- Needed: 300,000 a year, for the underside of a floor robot's swivelling drive head. It holds the axle in and keeps hair out of the bevel gears.
- Datum: swivel axis, z from the floor, axle along x at z 11.
- The housing above ends at z 11. Its outline there is a circle of radius 14.5 cut off at x ±8.9, with 2 mm corners and 1.2 walls. Spigots 3.9 across stand 1 below that face at y ±11, cored for 2.3 tapping screws 8 long, heads 4.4 across.
- Axle: 2 across where it passes the side walls. A pinion on it turns at radius 4.13, around x 4 to 7.
- Wheel hubs start at x ±9.1.
- Stay at least 2 above the floor.
- In a jam the pinion pushes the axle down with about 6 N and sideways with 19, at x 5.5.

The cover continues the housing's outline down to z 4.5, with a floor and walls of 1.2 mm in ABS. Moulding gives the tub, the half bearings and the screw seats in one shot. The floor's inner face at z 5.7 clears the pinion by 1.2 mm, and the outer edge is rounded by 0.8 mm.

Half-round grooves of 2.15 mm in the side walls complete the axle's bearings. In a jam the whole force is 20 N, of which the nearer wall takes about 17 on 2 × 1.2 mm, or 7 MPa, well within ABS.

At y ±11 solid blocks hold sockets 4.1 across and 1.1 deep, which centre the cover on the spigots so that the two half bearings line up. The screw heads sit at z 8.5, sunk 4 mm above the underside. That leaves 6.5 mm of thread in the housing.

The part in FreeCAD (millimetres):

```python
"""Turret cover."""

from math import atan2, cos, radians, sin, sqrt, tan

import FreeCAD as App
import Part
from FreeCAD import Vector

THIN = 1.2
CLEAR_D = 2.6
COUNTERBORE_D = 5
RUN_D = 2.15
UNDER = 4.5
WHEEL_R = 11
TURRET_R = 14.5
TURRET_HALF = 8.9
TURRET_SCREW_Y = 11
TURRET_SEAT = 8.5


def oblong(at, length, width, grow, z):
    """A slot outline along y, offset outward by grow."""
    x, y = at
    r = width / 2 + grow
    half = (length - width) / 2
    a, b = Vector(x + r, y - half, z), Vector(x + r, y + half, z)
    c, d = Vector(x - r, y + half, z), Vector(x - r, y - half, z)
    return Part.Wire([
        Part.makeLine(a, b),
        Part.Arc(b, Vector(x, y + half + r, z), c).toShape(),
        Part.makeLine(c, d),
        Part.Arc(d, Vector(x, y - half - r, z), a).toShape(),
    ])


def prism(outline, z0, z1, draft):
    """Lofts an outline from z0 to z1; it narrows toward z1."""
    inset = abs(z1 - z0) * tan(radians(draft))
    return Part.makeLoft([outline(0, z0), outline(-inset, z1)], True, True)


def post(places, d, z0, z1, draft):
    """Round bosses or holes, d across at z0, narrowing toward z1."""
    height = abs(z1 - z0)
    radii = [d / 2, d / 2 - height * tan(radians(draft))][:: 1 if z1 > z0 else -1]
    return [Part.makeCone(*radii, height, Vector(x, y, min(z0, z1))) for x, y in places]


def hole(places, d, z0, z1):
    return [Part.makeCylinder(d / 2, z1 - z0, Vector(x, y, z0)) for x, y in places]


def rod(y, z, d, x0, x1):
    """A cylinder along x."""
    return Part.makeCylinder(d / 2, x1 - x0, Vector(x0, y, z), Vector(1, 0, 0))


TURRET_SCREWS = [(0, TURRET_SCREW_Y), (0, -TURRET_SCREW_Y)]


def turret_outline(grow, z):
    """A circle with two flat sides and rounded corners."""
    r = TURRET_R + grow
    x = TURRET_HALF + grow
    corner = 2 + grow

    # Centre of the corner arc, and its middle and end on the big circle
    cx = x - corner
    cy = sqrt((r - corner) ** 2 - cx**2)
    angle = atan2(cy, cx)
    mx, my = cx + corner * cos(angle / 2), cy + corner * sin(angle / 2)
    tx, ty = r * cos(angle), r * sin(angle)

    def arc(*points):
        return Part.Arc(*[Vector(px, py, z) for px, py in points]).toShape()

    return Part.Wire([
        Part.makeLine(Vector(x, -cy, z), Vector(x, cy, z)),
        arc((x, cy), (mx, my), (tx, ty)),
        arc((tx, ty), (0, r), (-tx, ty)),
        arc((-tx, ty), (-mx, my), (-x, cy)),
        Part.makeLine(Vector(-x, cy, z), Vector(-x, -cy, z)),
        arc((-x, -cy), (-mx, -my), (-tx, -ty)),
        arc((-tx, -ty), (0, -r), (tx, -ty)),
        arc((tx, -ty), (mx, -my), (x, -cy)),
    ])


cover = prism(turret_outline, WHEEL_R, UNDER, 2)
cover = cover.makeFillet(0.8, [e for e in cover.Edges if e.CenterOfMass.z < UNDER + 0.01])

cavity = prism(lambda grow, z: turret_outline(grow - THIN, z), WHEEL_R, UNDER + THIN, 2)
for _, y in TURRET_SCREWS:
    cavity = cavity.cut(
        prism(lambda grow, z: oblong((0, y * 1.2), 11.6, 7.2, grow, z), UNDER, WHEEL_R, 1)
    )
cover = cover.cut(cavity)

cover = cover.cut(post(TURRET_SCREWS, COUNTERBORE_D - 0.1, UNDER, TURRET_SEAT, 1))
cover = cover.cut(hole(TURRET_SCREWS, CLEAR_D, UNDER, WHEEL_R))
cover = cover.cut(post(TURRET_SCREWS, 4.1, WHEEL_R, WHEEL_R - 1.1, 3))
cover = cover.cut(rod(0, WHEEL_R, RUN_D, -TURRET_R, TURRET_R))

result = cover.removeSplitter()
Part.show(result)
```
